- Function: cover the opening where a servo motor's 200 V lead enters its top face, to IP55, and hold the lead against a 50 N pull, push and twist.
- Datum: housing face z = 0; x = 0 at two M2 threads, 4.8 mm deep, at y = ±8; +x toward the shaft.
- Lead: 7 mm across, leaves along +x with its axis at z = 5.7.
- Sleeve crimped on the lead: 7.6 mm across, 3.2 mm long, centred at x = 11.85, with a middle flange 16 wide, 8.2 high and 1 mm thick.
- Rubber bush on the lead in front of the sleeve: 3.2 mm long, 11 wide, 9.2 high. It seals when shortened by about an eighth.
- Sponge gasket: 1.5 mm, to be squeezed to 1 mm on the level part of the face.
- Housing opening: 10.6 mm wide from x = 2.3 to 9, and 7 mm wide from x = 2.3 back to -1.2. The face slopes down by 1.5 degrees behind x = 3.5.
- Room: 20 mm high; the encoder cover starts at x = -3.5.
- The lead comes made up, with its plug on. 20,000 hoods a year.

Because the plug is already on the lead, the hood can't be threaded over it. It drops on from above, and its 7.4 mm cable hole is open to the rim. I mould it in flame-retardant PBT with glass, since it encloses live cores.

Two pairs of ribs leave a 1.3 mm slot for the sleeve's flange. A 50 N pull shears about 2 x 1.1 x 8 mm of rib, under 3 MPa. Bending is worse: if the side wall alone held each rib, 25 N at 3.1 mm on a section of 7 x 1.1 mm would give about 55 MPa, still under half of the plastic's 120 MPa or so. The roof, close above the flat flange, keeps it from turning. The front ribs also press the bush against the front wall, with about 2.8 mm between them.

Two feet stand about 1.1 mm below the rim and set the gasket's squeeze. Their soles follow the housing's slope. The screws sit in open rear corners, outside the sealed room, with 5 mm of plastic above the rim under each head.

Walls are 1.5 mm, but about 1.3 mm where the roof slopes. The blocks under the screws are solid, up to 3.7 mm thick, and may sink a little. The roof, 11.4 mm above the housing, falls to both sides and to the back.

The model, in FreeCAD:

```python
"""Power hood. It drops over the lead: two pairs of ribs take the sleeve's flange, and the front pair presses the bush against the front wall.

x = 0 is at the screws; z = 0 is the hood's rim, 1 mm above the housing face.
"""

import math
import FreeCAD as App
import Part
from FreeCAD import Vector

REAR_Z = -104  # along the motor: the housing's joint, behind which its face slopes
REAR_T = 7
STOCK = 0.5  # on faces that are machined
DRAFT = 1.5
MOULD_DRAFT = 1
CLEARANCE = {2: 2.4, 3: 3.4, 4: 4.5}
HOOD_Z = REAR_Z - REAR_T / 2
HOOD_X = (-3.4, 18)
HOOD_W = 21.5
HOOD_H = 10.4
HOOD_EAVE = 7.8
HOOD_TOP_W = 12
HOOD_RIDGE = 4
HOOD_BACK_H = 7
HOOD_WALL = 1.5
HOOD_SCREW_Y = 8
HOOD_SEAT = 5
HOOD_GAP = 1  # the hood stands on two feet and squeezes its gasket by a third
HOOD_FOOT_R = 2.1
HOOD_POCKET_R = 2.5
POWER_H = 4.7
STRAIN_X = 11.85
HOOD_RIB = (1.1, 1.3, 8.2)  # thickness, slot between two, gap for the sleeve
POWER_HOLE_D = 7.4


def lean(height, angle):
    return abs(height) * math.tan(math.radians(angle))


def polygon(points):
    """A face inside a closed outline of 3D points."""
    return Part.Face(Part.makePolygon(points + [points[0]]))


def rectangle(x, y, radius=0, z=0):
    """A wire between two x and two y values, with rounded corners if there is a radius."""
    (x0, x1), (y0, y1) = x, y
    if not radius:
        return Part.makePolygon([Vector(x0, y0, z), Vector(x1, y0, z), Vector(x1, y1, z), Vector(x0, y1, z), Vector(x0, y0, z)])
    centres = [(x1 - radius, y1 - radius), (x0 + radius, y1 - radius), (x0 + radius, y0 + radius), (x1 - radius, y0 + radius)]
    arcs = [Part.makeCircle(radius, Vector(cx, cy, z), Vector(0, 0, 1), 90 * i, 90 * i + 90) for i, (cx, cy) in enumerate(centres)]
    edges = []
    for i, arc in enumerate(arcs):
        edges += [Part.makeLine(arcs[i - 1].Vertexes[-1].Point, arc.Vertexes[0].Point), arc]
    return Part.Wire(edges)


def drafted(outline, start, end, angle):
    """The outline drawn from z = start to z = end; its walls lean in by the angle, or out if that is negative."""
    (x0, x1), (y0, y1), radius = outline
    inset = lean(end - start, angle)
    far = rectangle((x0 + inset, x1 - inset), (y0 + inset, y1 - inset), radius - inset if radius else 0, end)
    return Part.makeLoft([rectangle(*outline, start), far], True, True)


def hood_plan(inset=0.0, back=HOOD_X[0], width=HOOD_W):
    return (back + inset, HOOD_X[1] - inset), (inset - width / 2, width / 2 - inset), 0.8


def hood_corners(radius):
    """The two rear corners, out to the radius round their screws."""
    near, far = HOOD_SCREW_Y - radius, HOOD_SCREW_Y - radius + 10
    return [((radius - 10, radius), y, radius) for y in ((near, far), (-far, -near))]


def hood_shape(inset, back, width):
    """A box under a roof that falls to both sides and to the back."""
    top, eave, half = HOOD_H - inset, HOOD_EAVE - inset, HOOD_W / 2
    shape = drafted(hood_plan(inset, back, width), 0, top, MOULD_DRAFT)
    section = [(-half, 0), (half, 0), (half, eave), (HOOD_TOP_W / 2, top), (-HOOD_TOP_W / 2, top), (-half, eave)]
    roof = polygon([Vector(-HOOD_W, y, z) for y, z in section]).extrude(Vector(2 * HOOD_W, 0, 0))
    slope = [(HOOD_X[0], HOOD_BACK_H - inset), (HOOD_RIDGE, top), (HOOD_X[0], top)]
    rear = polygon([Vector(x, -HOOD_W, z) for x, z in slope]).extrude(Vector(0, 2 * HOOD_W, 0))
    return shape.common(roof).cut(rear).removeSplitter()


def hood_shell():
    """The power hood without its ribs and cable hole."""
    hood = hood_shape(0, HOOD_X[0], HOOD_W)
    hood = hood.cut(hood_shape(HOOD_WALL, HOOD_POCKET_R, HOOD_W))
    hood = hood.cut(hood_shape(HOOD_WALL, HOOD_X[0], 2 * (HOOD_SCREW_Y - HOOD_POCKET_R)))
    for corner in hood_corners(HOOD_POCKET_R):
        hood = hood.cut(drafted(corner, HOOD_SEAT, HOOD_H, -MOULD_DRAFT))
    # two feet, whose soles follow the housing's slope
    down = Vector(0, 0, -2 * HOOD_GAP)
    joint = REAR_Z + STOCK - HOOD_Z
    sole = [(joint, 0), (joint - HOOD_W, 0), (joint - HOOD_W, -HOOD_GAP - lean(HOOD_W, DRAFT)), (joint, -HOOD_GAP)]
    space = polygon([Vector(x, -HOOD_W, z) for x, z in sole]).extrude(Vector(0, 2 * HOOD_W, 0))
    plan = Part.Face(rectangle(*hood_plan())).extrude(down)
    feet = [Part.Face(rectangle(*corner)).extrude(down).common(plan).common(space) for corner in hood_corners(HOOD_FOOT_R)]
    hood = hood.multiFuse(feet).removeSplitter()
    for y in (HOOD_SCREW_Y, -HOOD_SCREW_Y):
        hood = hood.cut(Part.makeCone(CLEARANCE[2] / 2, CLEARANCE[2] / 2 - 0.1, HOOD_SEAT + 2 * HOOD_GAP, Vector(0, y, -2 * HOOD_GAP)))
    return hood


(rib, slot, gap), r = HOOD_RIB, POWER_HOLE_D / 2
space = hood_shape(HOOD_WALL / 2, HOOD_POCKET_R, HOOD_W)
ribs = []
for x in (STRAIN_X - (slot + rib) / 2, STRAIN_X + (slot + rib) / 2):
    for y in ((gap / 2, gap / 2 + HOOD_W / 2), (-gap / 2 - HOOD_W / 2, -gap / 2)):
        outline = (x - rib / 2, x + rib / 2), y, 0
        ribs.append(drafted(outline, 0, HOOD_H, -MOULD_DRAFT / 2).common(space))
hood = hood_shell().multiFuse(ribs).removeSplitter()

# the hole is open to the rim
front, foot = HOOD_X[1], r + lean(POWER_H, MOULD_DRAFT)
left, right = Vector(front, -r, POWER_H), Vector(front, r, POWER_H)
arch = Part.Arc(right, Vector(front, 0, POWER_H + r), left).toShape()
sides = Part.makePolygon([left, Vector(front, -foot, 0), Vector(front, foot, 0), right])
hole = Part.Face(Part.Wire([arch] + sides.Edges)).extrude(Vector(-2 * HOOD_WALL, 0, 0))

result = hood.cut(hole).removeSplitter()
Part.show(result)
```
